A 16 A circuit breaker looks out through a window in the steel panel at the rear of our extractor. It is made to clip onto a 35 mm rail to EN 60715, 1 mm thick, and we need a carrier that puts such a rail behind the window.

Take the panel's inner face, at the window's centre, as datum. The rail's front face must lie 58.5 mm behind it, with its length across the window. The breaker is 36 mm wide along the rail and 90 mm long across it. Its hooks reach 4.5 mm behind the rail's front face, and cables enter at both of its long ends. Two M4 studs stand on the panel's inside, 41 mm to the left and right of the centre. Switching pushes with up to 30 N. Dry, indoors. Quantity: 40 a year.

The bracket is a hat bent from one strip, 35 mm wide and 1 mm thick. Those are the rail's own dimensions, so the crown is the rail and no separate piece has to be screwed on. Galvanised DX51D sheet, laser cut and bent, needs no coating that would thicken the edges where the breaker clips.

The legs stand 60 mm apart outside, 58 mm inside. That leaves 11 mm on each side of the breaker, and keeps it clear of the bends. The two ends where the cables enter stay fully open. The feet turn outward by 20 mm and take the panel's studs in 4.5 mm holes 82 mm apart.

A push of 30 N on the middle of the crown bends it by 30 x 60³ / (48 x 210,000 x 2.9) = 0.2 mm, taken as simply supported. The switch still feels firm.

The part in build123d (millimetres):

```python
"""Breaker bracket. x runs along the rail and z toward the panel, from 66 mm behind the window's centre: the panel's inner face is at z = 66, the rail's front face at z = 7.5."""

from build123d import *

BREAKER_DEPTH = 66
BREAKER_STUDS = 82
RAIL_H = 7.5
UP = (Align.CENTER, Align.CENTER, Align.MIN)
EZ = Vector(0, 0, 1)


def aim(at, way, x=None):
    """A place whose z points along way."""
    return Plane(at, x_dir=x, z_dir=way).location


def rod(d, length, places, way=EZ, mode=Mode.ADD):
    with Locations(*[aim(p, way) for p in places]):
        Cylinder(d / 2, length, align=UP, mode=mode)


def bore(d, depth, places, way=EZ):
    rod(d, depth, places, way, Mode.SUBTRACT)


def bent(points, t, r=None, plane=Plane.XY):
    """Section of sheet t thick that lies left of the line through points, with inner radius r."""
    line = [Vector(*p) for p in points]
    lefts = [EZ.cross((b - a).normalized()) for a, b in zip(line, line[1:])]
    mitres = [lefts[0], *((a + b) / (1 + a.dot(b)) for a, b in zip(lefts, lefts[1:])), lefts[-1]]
    other = [p + m * t for p, m in zip(line, mitres)]
    with BuildSketch(plane) as section:
        with BuildLine():
            Polyline(*line, *other[::-1], close=True)
        make_face()
        for k in range(1, len(line) - 1):
            outer, inner = (line[k], other[k]) if lefts[k - 1].cross(lefts[k]).Z > 0 else (other[k], line[k])
            fillet(section.vertices().sort_by_distance(outer)[0], (r or t) + t)
            fillet(section.vertices().sort_by_distance(inner)[0], r or t)
    return section.sketch


crown, foot, t = 30, BREAKER_STUDS / 2 + 9, 1
low, high = RAIL_H - t, BREAKER_DEPTH - t
with BuildPart() as bracket:  # its crown is a rail EN 60715, 35 x 1
    extrude(bent([(-foot, high), (-crown, high), (-crown, low), (crown, low), (crown, high), (foot, high)], t, plane=Plane.XZ), amount=17.5, both=True)
    bore(4.5, t, [(s * BREAKER_STUDS / 2, 0, high) for s in (-1, 1)])

result = bracket.part
```
